This shell holds a robot joint's drive cartridge and carries the next link at right angles. Along the joint's axis, z = 0 is the seam to the turning link. That link's flange is Ø108.4, up to z = 6, and needs an X-ring of 1.78 mm squeezed to 1.5. The Ø93 cartridge seats with its rear face at z = 104: twelve M4 threads on Ø84.5 from 15°, a 3 mm dowel at 180°. A Ø75.7 heat sink stands behind it. A lid closes z = 135, with a Ø99.9 skirt, an O-ring and four M2.5 screws on Ø109.2 at 45°. The next link's axis crosses at z = 73, toward 0°; its face is 65 mm out, with pilot Ø90 × 4, ten M4 on Ø100.5 from 18° entering 8 mm, and a 3 mm dowel on the same circle at 9°, both counted from the seam's side toward the barrel's 90°. Wires up to 3 mm thick pass the cartridge at 0°, 51.5 mm out. The brake's leads stand out behind the cartridge at 215°, and need a way 6 mm wide as the shell slides over them. Torque peaks at 204 Nm; sealing is IP54; 6,000 a year.

Two hollow cylinders of Ø116 cross, and the room inside is wider than the branch's opening. That calls for a sand core, in a gravity die that parts through both axes. A356-T6 gives sound threads, and walls are 4 to 4.5 mm.

A 7 mm bulkhead behind z = 104 takes the cartridge. Its twelve M4 screws, at 5.5 kN each, hold about 420 Nm by friction, twice the peak. Its Ø76 bore leaves 0.15 mm round the heat sink, for heat paste. A window 24 mm wide beside the cartridge lets the wires through to the branch.

At the seam the wall is bored to Ø108.9, and a groove 2.2 mm wide holds the X-ring. 2.3 mm of wall remains behind it, or 1.9 mm at the zero marks. The branch's deck is 12.5 mm thick, so its threads stay blind. The barrel begins at z = 0.8, which keeps the moving links apart.

The model, in CadQuery:

```python
"""Large housing."""

import math
import cadquery as cq

PITCH = {2.5: 0.45, 4: 0.7}
CLEAR = {4: 4.5}
DRILL_POINT = 140

SEAM = 0.8  # the gap between two links
SEAL_SQUEEZED = 1.5
SEAL_GAP = 0.25
GROOVE_Z = 1.8
GROOVE_W = 2.2
LEAD = 0.5  # lead-in of pilots and seats
EDGE = 0.3  # a broken edge
SLIP = 0.03
LOOSE = 0.3
DOWEL_D = 3
LINK_DOWEL = 8
DOWEL_FIT = 0.02  # a pin's hole is reamed so much under in one piece, and over in the other
DOWEL_TIGHT, DOWEL_FREE = DOWEL_D - DOWEL_FIT, DOWEL_D + DOWEL_FIT
LEAD_ANGLE, LEAD_WAY = 215, 6  # where the brake's leads leave it, and their notch
SMALL_M = 2.5
CAP_SCREW = 6
CAP_SEAT = 1.7
PRY_D = 5
PRY_DEEP = 1.2
CORD, CORD_SQUEEZED = 1.5, 1.2  # the O-rings of caps, hubs and light ring
MARK_D, MARK_L, MARK_DEEP = 1.5, 2.5, 0.4  # zero marks beside the seams
STOCK = 1.2  # left on cast faces that are machined

# housing and cap; a ring is its radius, the count of its places and the angle of the first
r, wall = 58, 4
nose, tail, branch = 73, 62, 65  # seam to branch axis, on to the cap; barrel axis to branch face
blend = (6.5, 10, 3.5)  # along the branch, toward the seam, toward the cap
end = nose + tail
branch_face = cq.Location((branch, 0, nose), (0, 1, 0), 90)
cap_ring = (54.6, 4, 45)
cap_bore, mouth_depth = 50.25, 12
lip_r = cap_bore + 1.75 - LOOSE
pry_ring = (lip_r + 3, 2, 90)
bulkhead_r, bulkhead_t, window = 38, 7, 24

# the face by which two links join: pilot, screws and dowel
pilot_r, pilot_h, link_t = 45, 4, 12.5
m, link_screw = 4, 14
link_ring = (50.25, 10, 18)
link_dowel = (50.25, 1, 9)

# output flange
flange_r, flange_t = 54.2, 6
mouth_r, groove_r = flange_r + SEAL_GAP, flange_r + SEAL_SQUEEZED

# motor casing and end shield
casing_r, casing_end = 46.5, 99
shield_back = 104
seat_ring = (42.25, 12, 15)
seat_dowel = (42.25, 1, 180)


def spots(ring, z=0.0, way=1):
    """Each place at height z, looking up (way = 1) or down."""
    radius, count, first = ring
    return [
        cq.Location((0, 0, 0), (0, 0, 1), first + 360 * k / count) * cq.Location((radius, 0, z), (1, 0, 0), 90 - 90 * way)
        for k in range(count)
    ]


def on(face, places):
    return [face * place for place in places]


def turned(points):
    """A half section revolved about Z. A point is (r, z), or (r, z, size) with its corner rounded."""
    outline = [p[:2] for p in points]
    half = cq.Sketch().polygon([*outline, outline[0]])
    for x, z, size in (p for p in points if len(p) == 3):
        half = half.reset().vertices(cq.selectors.NearestToPointSelector((x, z, 0))).fillet(size)
    return cq.Workplane("XZ").placeSketch(half.reset()).revolve(360, (0, 0, 0), (0, 1, 0)).val()


def band(inner, outer, low, high):
    """The half section of a plain ring."""
    return [(inner, low), (outer, low), (outer, high), (inner, high)]


def hole(d, depth, pilot=0, pilot_depth=0):
    """The cutter of a hole that goes down from the origin, with the drill before reamer or tap."""
    points = [(0, 0), (d / 2, 0), (d / 2, -depth)]
    if pilot_depth:
        tip = pilot_depth + pilot / 2 / math.tan(math.radians(DRILL_POINT / 2))
        points += [(pilot / 2, -depth), (pilot / 2, -pilot_depth), (0, -tip)]
    else:
        points.append((0, -depth))
    return turned(points)


def tapped(size, engaged):
    """Blind, for a screw that enters so far."""
    depth = round(engaged + 1.6 * PITCH[size], 1)
    return hole(size, depth, size - PITCH[size], round(depth + 1.7 * PITCH[size], 1))


def drill(body, cutter, places):
    """Cuts like holes. The Z of each place points out of the face that they enter."""
    return body.cut(cq.Compound.makeCompound([cutter.moved(place) for place in places]))


def tee():
    """Barrel and branch of one diameter, with a blend that runs into both."""
    out, fore, aft = blend

    def wedge(corners):
        return cq.Workplane("XZ", origin=(0, 0, nose)).polyline(corners).close().extrude(2 * r, both=True)

    barrel = (
        cq.Workplane(cq.Plane((0, 0, SEAM), (-1, 0, 0), (0, 0, 1)))
        .circle(r)
        .extrude(end - SEAM)
        .cut(wedge([(0, -fore), (0, aft), (2 * r, aft + 2 * r), (2 * r, -fore - 2 * r)]))
    )
    arm = (
        cq.Workplane(cq.Plane((0, 0, nose), (0, 0, 1), (1, 0, 0)))
        .circle(r)
        .extrude(branch)
        .intersect(wedge([(out, 0), (out + 2 * r, 2 * r), (out + 2 * r, -2 * r)]))
    )
    faces = barrel.faces("|Z or %CYLINDER").vals() + arm.faces("|X or %CYLINDER").vals()

    # the blend is a quarter of an ellipse, carried along the mitre of the two cylinders
    quarter = [math.radians(3 * k) for k in range(31)]
    for side in (1, -1):
        for way, back in ((1, aft), (-1, fore)):
            net = [
                [
                    cq.Vector(
                        r * math.cos(a) + out * (1 - math.cos(b)),
                        side * r * math.sin(a),
                        nose + way * (r * math.cos(a) + back * (1 - math.sin(b))),
                    )
                    for b in quarter
                ]
                for a in quarter
            ]
            faces.append(cq.Face.makeSplineApprox(net, tol=1e-5, minDeg=3, maxDeg=8))
        normal, across = cq.Vector(0, -1, 0), cq.Vector(1, 0, 0)
        upper = cq.Edge.makeEllipse(out, aft, cq.Vector(out, side * r, nose + aft), normal, across, 180, 270)
        lower = cq.Edge.makeEllipse(out, fore, cq.Vector(out, side * r, nose - fore), normal, across, 90, 180)
        line = cq.Edge.makeLine(cq.Vector(0, side * r, nose - fore), cq.Vector(0, side * r, nose + aft))
        faces.append(cq.Face.makeFromWires(cq.Wire.assembleEdges([upper, lower, line])))

    # sewn at a hundredth of the size, so that the fixed sewing tolerance spans the fitted edges
    skin = cq.Shell.makeShell([face.scale(0.01) for face in faces])
    return cq.Workplane(obj=cq.Solid.makeSolid(skin).scale(100).fix())


def housing_room():
    """The hollow that the sand core leaves: bulkhead, branch flange and a thick rim for the cap."""
    inner, seat, bore, rim = r - wall, casing_r - STOCK, bulkhead_r - STOCK, cap_bore - STOCK
    front, face, back = casing_end - 2, shield_back - STOCK, shield_back + bulkhead_t + STOCK
    flange, pilot, mouth = branch - link_t, pilot_r - STOCK, mouth_r - STOCK
    side_room = turned([(0, 0), (inner - 0.5, 0), (inner - 0.5, flange, 3), (pilot, flange), (pilot, branch), (0, branch)])
    main_room = turned([
        (0, 0), (mouth, 0), (mouth, mouth_depth - 3), (inner, mouth_depth), (inner, front - (inner - seat), 5),
        (seat, front), (seat, face, 1.5), (bore, face), (bore, back), (inner, back, 3),
        (inner, end - 5 - (inner - rim), 5), (rim, end - 5), (rim, end), (0, end),
    ])
    width = inner - casing_r + 2
    wire_way = (  # the wires' way past the bulkhead
        cq.Workplane("XY", origin=(casing_r - 1.6 + width / 2, 0, front - 12))
        .rect(width, window)
        .extrude(back - front + 15)
        .edges("|Z")
        .fillet(2)
    )
    return (
        cq.Workplane(obj=side_room.moved(cq.Location((0, 0, nose), (0, 1, 0), 90)))
        .cut(turned(band(0, inner, front - (inner - seat) + 3.5, back)))
        .union(main_room)
        .union(wire_way)
    )


def housing_bores():
    """What is bored from the seam's end, and from the cap's."""
    seat, back, groove = casing_r + SLIP, shield_back + bulkhead_t, cap_bore - LOOSE + CORD_SQUEEZED
    mouth = [(mouth_r + EDGE, SEAM), (mouth_r, SEAM + EDGE), (mouth_r, mouth_depth), (r - wall - 0.5, mouth_depth + 3)]
    cartridge = [
        (seat + 2, casing_end - 6), (seat, casing_end - 2), (seat, shield_back),
        (bulkhead_r + LEAD, shield_back), (bulkhead_r, shield_back + LEAD), (bulkhead_r, back + 2),
    ]
    cap = [
        (groove + EDGE, end), (groove, end - EDGE), (groove, end - 1.4 * CORD), (cap_bore, end - 1.4 * CORD),
        (cap_bore, back + 4), (casing_r + 0.3, back + 4), (casing_r + 0.3, back),
    ]
    return mouth, cartridge, cap


housing = tee().cut(housing_room())
for bore in housing_bores():
    housing = housing.cut(turned([(0, bore[0][1]), *bore, (0, bore[-1][1])]))
housing = housing.cut(turned(band(0, groove_r, GROOVE_Z, GROOVE_Z + GROOVE_W)))  # for the X-ring

# what is bored out of the branch face for the flange's pilot
pilot_bore = [(0, 0), (pilot_r + LEAD, 0), (pilot_r, -LEAD), (pilot_r, -pilot_h - 1), (0, -pilot_h - 1)]
housing = housing.cut(turned(pilot_bore).moved(branch_face))

# holes from the cap's end
bulkhead_back = shield_back + bulkhead_t
housing = drill(housing, hole(CLEAR[m], bulkhead_t + 1), spots(seat_ring, bulkhead_back))
housing = drill(housing, hole(DOWEL_FREE, bulkhead_t + 1), spots(seat_dowel, bulkhead_back))
housing = drill(housing, tapped(SMALL_M, CAP_SCREW - CAP_SEAT), spots(cap_ring, end))
# the brake's leads lie in this notch while the housing slides on
housing = drill(housing, hole(LEAD_WAY, bulkhead_t + 0.2), spots((bulkhead_r, 1, LEAD_ANGLE), bulkhead_back))
housing = drill(housing, hole(PRY_D, PRY_DEEP), spots(pry_ring, end))

# the threads and the dowel's hole of the face that takes an output flange
housing = drill(housing, tapped(m, link_screw - flange_t), on(branch_face, spots(link_ring)))
dowel_hole = hole(DOWEL_TIGHT, LINK_DOWEL / 2, round(DOWEL_TIGHT - 0.2, 1), LINK_DOWEL / 2 + 0.8)
housing = drill(housing, dowel_hole, on(branch_face, spots(link_dowel)))

# zero marks
mark, mark_r = hole(MARK_D, MARK_L), r + MARK_D / 2 - MARK_DEEP
housing = drill(housing, mark, on(branch_face, spots((mark_r, 2, 90))))
housing = drill(housing, mark, spots((mark_r, 2, 0), SEAM, -1))

result = housing
```
